A fan motor lies in a trough of an air conditioner's chassis, and something must hold it there from the room side.

Measure from the shaft's axis and from the left face of the motor's body. The body is 88 mm across and 45 mm long. At each end a rubber ring, 41 mm across and 11 mm long, sits on a boss; the chassis cradles the rings in 40 mm seats. The motor's 4 mm lead leaves the front of the body 16.5 mm below the axis and 22.5 mm from the left face. The chassis' flat face lies 12 mm on the room side of the axis. It has two 2.8 mm pilot holes, 56 mm above and below the axis and 22.5 mm from the left face.

The edge of a drain pan passes 51 mm from the axis at the lower front, and an electrical box 52 mm in front.

Carried face down, motor and half the fan weigh 12 N. The motor's 0.14 N·m must not turn it, its hum must not reach the chassis, and it must shed the heat of a 20 W motor. Build rate: 300,000 a year.

The motor should touch only rubber, so this is a HIPS hood that bears on the two rings and clears the body by 3 mm all round and 2 mm at its ends, less the mould's draft, which leaves 1.5 mm at the front of the body.

Its saddles have a 20 mm radius, like the chassis' seats. Rings of 41 mm are thus squeezed by 0.5 mm all round, and their friction has to hold 0.14 N·m, which is only 7 N at that radius.

Walls are 2.5 mm thick. That puts the outside at 49.5 mm from the axis, 1.5 mm inside the pan's edge and 2.5 mm short of the electrical box.

A flat foot 40 mm wide lies on the chassis above and below the motor, with a 4 mm hole for one screw at each end. Three vents of 7 × 44 mm in the crown let heat out, and the middle one also lets the motor's lead through. The hood is open toward the chassis and draws straight off its core, so the mould needs no slides.

The model, in CadQuery:

```python
"""Motor clamp.

The shaft's axis runs along x at y = -90, z = 125; the left face of the motor's body is at x = 288.
The room is toward -y, and z is up.
"""

import cadquery as cq

DRAFT, WALL = 0.6, 2.5
CLEAR = 4
DECK_Y = -102
FAN = (-90, 125)
MOTOR_X = 288
MOTOR_D = 88
MOTOR_L = 45
MOUNT_R = 20
MOUNT_L = 11
CLAMP_SCREWS = [(MOTOR_X + MOTOR_L / 2, FAN[1] + k * 56) for k in (-1, 1)]


def front(y):
    return cq.Workplane("XZ", origin=(0, y, 0))


def across(d, x0, x1, depth):
    """A cylinder about the fan's axis from x0 to x1; its ends lean in from the axis over depth."""
    ends = (
        front(FAN[0])
        .center((x0 + x1) / 2, FAN[1])
        .rect(x1 - x0, 2 * d)
        .extrude(depth, taper=DRAFT)
    )
    return (
        cq.Workplane("YZ", origin=(x0 - 5, 0, 0))
        .center(*FAN)
        .circle(d / 2)
        .extrude(x1 - x0 + 10)
        .intersect(ends)
    )


def clamp_room(wall=0):
    motor = across(MOTOR_D + 6 + 2 * wall, MOTOR_X - 2 - wall, MOTOR_X + MOTOR_L + 2 + wall, 60)
    end = (wall or -5) / 2
    mounts = across(2 * (MOUNT_R + wall), MOTOR_X - MOUNT_L + end, MOTOR_X + MOTOR_L + MOUNT_L - end, 60)
    return motor.union(mounts)


x = MOTOR_X + MOTOR_L / 2

above_deck = cq.Workplane("ZX", origin=(x, DECK_Y, FAN[1])).rect(200, 200).extrude(20)
flange = (
    front(DECK_Y)
    .center(x, FAN[1])
    .rect(40, CLAMP_SCREWS[1][1] - CLAMP_SCREWS[0][1] + 12)
    .extrude(WALL, taper=DRAFT)
)
screw_holes = front(DECK_Y).pushPoints(CLAMP_SCREWS).circle(CLEAR / 2).extrude(WALL)

# vents
vents = (
    cq.Workplane("ZX", origin=(x, -145, FAN[1]))
    .pushPoints([(0, 13 * k) for k in (-1, 0, 1)])
    .rect(44, 7)
    .extrude(20, taper=DRAFT)
)

result = (
    clamp_room(WALL)
    .cut(above_deck)
    .union(flange)
    .cut(clamp_room())
    .cut(screw_holes)
    .cut(vents)
)
```
